Cooling air enters a drone through an opening in the sloping front of its top hump. This part fills that opening and keeps debris off the electronics below.

Datum: x from the middle plane, y back from the nose, z from the floor, in mm.
- The opening has upright walls. Corners of its right half in plan: (15,107), (22.6,107.6), (22.6,110.6), (15,112.3). The left half mirrors it, and straight edges at y 107 and y 112.3 join the two.
- The cover's outer skin on the middle line: z 100.6 at y 109.2, 102.5 at y 110.5, 104.3 at y 111.8. It lies 2 mm lower at x ±16.5.
- The cover is 1.3 mm thick.
- Follow the skin. Standing up to 1 mm proud is allowed.
- Pass air, but stop anything of 2 mm or more.
- No load beyond handling and airflow.
- 15,000 a year.

The piece has to follow a doubly curved slope and carry many fine slots, which suits injection moulding. PC-ABS is stiff enough at this size and bonds well with adhesive.

The body is 1.5 mm thick and repeats the skin's curve, so it continues the hump. Its front and back edges draft by 0.6° and leave a little over 0.1 mm to the opening for the adhesive. The two short ends, at x ±22.4, narrow upward by the same 0.6°, because upright ones would drag in the mould; they leave a little over 0.2 mm.

A lip along the front edge stands 0.5 mm proud. The grille is smaller than the opening all round, so without a stop it could sink until the adhesive has set, and would need a nest to hold it. The middle 29 mm of the lip therefore reaches 0.8 mm over the cover and lies on its skin. The back edge is 5.2 mm behind this rest and 6 mm above it, so it meets the opening's back wall when it tips: 0.25 mm of play in all lets it sink 0.25 × 5.2 / 6 = 0.2 mm at most. The wall under the rest narrows downward by 0.6°, to leave the lower half of the mould, and stands a little over 0.2 mm from the opening.

Seventeen slots sit 2.3 mm apart. They are drawn 0.9 mm wide at the base of their draft and are about 1.1 mm where they pass through the grille, so 2 mm debris stays out. The bars between them are about 1.2 mm wide, close to the body's thickness. The slots shorten toward the tips, where the opening narrows. All of them run in the direction the mould opens, so no slides are needed.

The model, in CadQuery:

```python
"""Top grille."""

import math
import cadquery as cq

HEAD = (
    (0, (1, 84), (2.5, 84), (4, 83.8), (5, 83.3), (6, 82.3), (6.2, 81), (5.8, 79), (4.5, 78), (1.5, 78)),
    (0.4, (2, 89), (5, 88.7), (8, 88), (10, 87), (12, 84.5), (12.4, 81), (11.5, 76), (9, 74), (3, 74)),
    (4, (4, 92), (10, 91.3), (14, 90), (17.5, 88.5), (21, 85.5), (21.6, 79.5), (20.5, 71.5), (16, 68.6), (5, 68.6)),
    (9, (5, 93.3), (14, 92), (20, 89.5), (25, 87.5), (29.6, 85.5), (30.6, 77.5), (29.5, 68), (23, 65.4), (7, 65)),
    (13.6, (6, 94), (18, 92.5), (25, 88.8), (31, 87), (36.6, 85), (38, 76.3), (36.5, 66.8), (29, 64.2), (9, 63.6)),
    (24, (7, 95.4), (20, 93.7), (27, 89.7), (33, 88), (39.8, 85.7), (40.8, 76.3), (39.5, 66), (32, 62.9), (10, 62.8)),
    (42, (7, 97.1), (20, 95.2), (27, 91), (34, 89.2), (42.2, 86.7), (43, 76.3), (41.8, 65), (33, 62), (10, 62.3)),
    (62, (7, 97.9), (19, 96), (26, 91.8), (34, 89.6), (42.3, 87), (43, 76.3), (41.8, 64.5), (33, 61.6), (10, 62)),
    (77, (7, 98.2), (19, 96.4), (25, 92), (33, 89.6), (41.8, 87), (42.6, 76.3), (41.4, 64.5), (33, 61.5), (10, 61.8)),
    (81, (7, 98.3), (18.5, 96.5), (24.5, 92.4), (31, 89.7), (37.5, 86.5), (38.3, 76.3), (37, 65), (30, 61.6), (10, 61.8)),
    (85, (7, 98.3), (18, 96.6), (24, 93), (27.5, 90), (30, 86), (30.8, 76.3), (30.4, 66), (27, 61.8), (10, 61.8)),
    (92, (7, 98.4), (18, 96.7), (23.5, 93.6), (27, 90.3), (29.2, 85.5), (29.9, 76.3), (29.9, 66), (26, 62), (10, 62)),
    (103, (7, 98.6), (17.5, 96.9), (23, 94), (26.5, 90.5), (28.9, 85.5), (29.7, 76.3), (29.5, 66), (26, 62), (10, 62)),
    (108, (7, 98.7), (17.5, 97), (23, 94), (26.5, 90.5), (28.9, 85.5), (29.7, 76.3), (29.5, 66), (26, 62), (10, 62)),
    (110.5, (7, 102.5), (17, 100.7), (23, 97.5), (26.8, 93), (29, 86.5), (29.7, 76.3), (29.5, 66), (26, 62), (10, 62)),
    (113, (7, 106.2), (16.5, 104.5), (23, 100.8), (27, 95), (29.1, 87), (29.7, 76.3), (29.5, 66), (26, 62), (10, 62)),
    (120, (6.5, 106.2), (16, 104.7), (22.5, 100.8), (26.5, 95), (29.1, 87), (29.7, 76.3), (29.5, 66), (26, 62), (10, 62)),
    (145, (5, 106.4), (13.5, 105.8), (18.5, 101), (24.5, 95.5), (29.1, 88), (29.7, 76.3), (29.5, 66), (26, 62), (10, 62)),
    (175, (5, 106.4), (12, 105.9), (16.5, 101.4), (23.5, 95.5), (29.1, 88), (29.7, 76.3), (29.5, 66), (26, 62), (10, 62)),
    (196, (5, 106.2), (12, 105.7), (17, 101.4), (23.5, 95.5), (29.1, 88), (29.7, 76.3), (29.5, 66), (26, 62), (10, 62)),
    (204, (5, 105), (12, 104.4), (17, 100.4), (23, 95), (29, 88), (29.6, 76.3), (29.4, 66), (26, 62), (10, 62)),
    (210, (5, 97), (11, 96.5), (16, 95), (21.5, 92), (27.3, 86.5), (28.2, 76.3), (28, 66), (25, 62), (10, 62)),
)
GRILLE = ((0, 106.8), (15, 107), (22.6, 107.6), (22.6, 110.6), (15, 112.3), (0, 112.6))
GRILLE_LIP = (108.5, 0.5)  # its back, and how far it stands out
GRILLE_REST = (14.5, 106.1, 107.3)  # where the lip lies on the cover: half its width, its front, and the wall under it


def drawn(x0, x1, y0, y1, start, end, draft):
    """The oblong extruded from start to end, narrowing by the draft angle."""
    width, depth, height = x1 - x0, y1 - y0, end - start
    narrowing = 2 * height * math.tan(math.radians(draft))
    return (
        cq.Workplane("XY", origin=((x0 + x1) / 2, (y0 + y1) / 2, start))
        .rect(width, depth)
        .workplane(offset=height)
        .rect(width - narrowing, depth - narrowing)
        .loft(ruled=True)
    )


def across(half):
    """The whole of an outline whose right half is given from the middle line round to it again; points on the middle line are left out, and straight lines join the halves."""
    right = [c for c in half if c[0]]
    return right + [(-x, y) for x, y in reversed(right)]


def curve(points, t):
    """The point at t on the quadratic spline that the points control."""
    k = max(min(int(t), len(points) - 3), 0)
    f = t - k
    return [(a * (1 - f) ** 2 + b * (1 + 2 * f - 2 * f * f) + c * f * f) / 2 for a, b, c in zip(*points[k:k + 3])]


def clamped(rows):
    """Control rows whose spline starts in the first row and ends in the last."""
    return [[2 * a - b for a, b in zip(rows[0], rows[1])], *rows[1:-1], [2 * a - b for a, b in zip(rows[-1], rows[-2])]]


def hull(rows, wall=0.0):
    """The smooth body that the rows control, or the room that a wall leaves in it."""
    net = clamped([(row[0], *(size for corner in row[1:] for size in corner)) for row in rows])

    def spot(t, s):
        y, *sizes = curve(net, t)
        half = list(zip(sizes[::2], sizes[1::2]))
        x, z = curve([(-half[0][0], half[0][1]), *half, (-half[-1][0], half[-1][1])], s)
        return cq.Vector(x, y, z)

    last, around, sections = (len(rows) - 2) * 2, (len(rows[0]) - 1) * 2, []
    for i in range(last + 1):
        points = []
        for t, s in ((i / 2, j / 2) for j in range(around + 1)):
            inward = (spot(t + 0.01, s) - spot(t - 0.01, s)).cross(spot(t, s + 0.01) - spot(t, s - 0.01)).normalized()
            p = spot(t, s) + inward * wall
            y = {0: rows[0][0] + wall, last: rows[-1][0] - wall}.get(i, p.y)
            points.append(cq.Vector(p.x, y, p.z))
        ways = [cq.Vector(points[1].x, 0, 0), cq.Vector(-points[-2].x, 0, 0)]
        side = cq.Edge.makeSpline(points, tangents=ways, parameters=list(range(around + 1)), scale=False)
        sections.append(cq.Wire.assembleEdges([side, side.mirror("YZ")]))
    return cq.Workplane(obj=cq.Solid.makeLoft(sections))


def grille_opening(inset, draft):
    start, end = 91, 110
    outline = cq.Wire.makePolygon([cq.Vector(x, y, start) for x, y in across(GRILLE)], close=True)
    narrowing = (end - start) * math.tan(math.radians(draft))
    bottom = outline.offset2D(-inset)[0]
    top = outline.offset2D(-inset - narrowing)[0].translate(cq.Vector(0, 0, end - start))
    return cq.Workplane(obj=cq.Solid.makeLoft([bottom, top], True))


half, front, under = GRILLE_REST
head = hull(HEAD)

panel = grille_opening(0.02, 0.6).intersect(drawn(-22.4, 22.4, 100, 120, 93.6, 110, 0.6))
rest = drawn(-half, half, front, 108, 92, 105, 0.6)

grille = (
    hull(HEAD, -GRILLE_LIP[1])
    .intersect(rest.union(panel))
    .cut(hull(HEAD, 1.5))
    .cut(drawn(-24, 24, GRILLE_LIP[0], 116, 92, 110, -0.6).cut(head))
    .cut(drawn(-half - 0.3, half + 0.3, 100, under, 91, 110, 0.6).intersect(head))  # the cover's room under the rest
)

for x in (2.3 * k for k in range(-8, 9)):
    grille = grille.cut(
        drawn(x - 0.45, x + 0.45, 109.2 - abs(x) ** 3 / 12000, 111.3 - abs(x) ** 3 / 6000, 92, 110, -0.6)
    )

result = grille
```
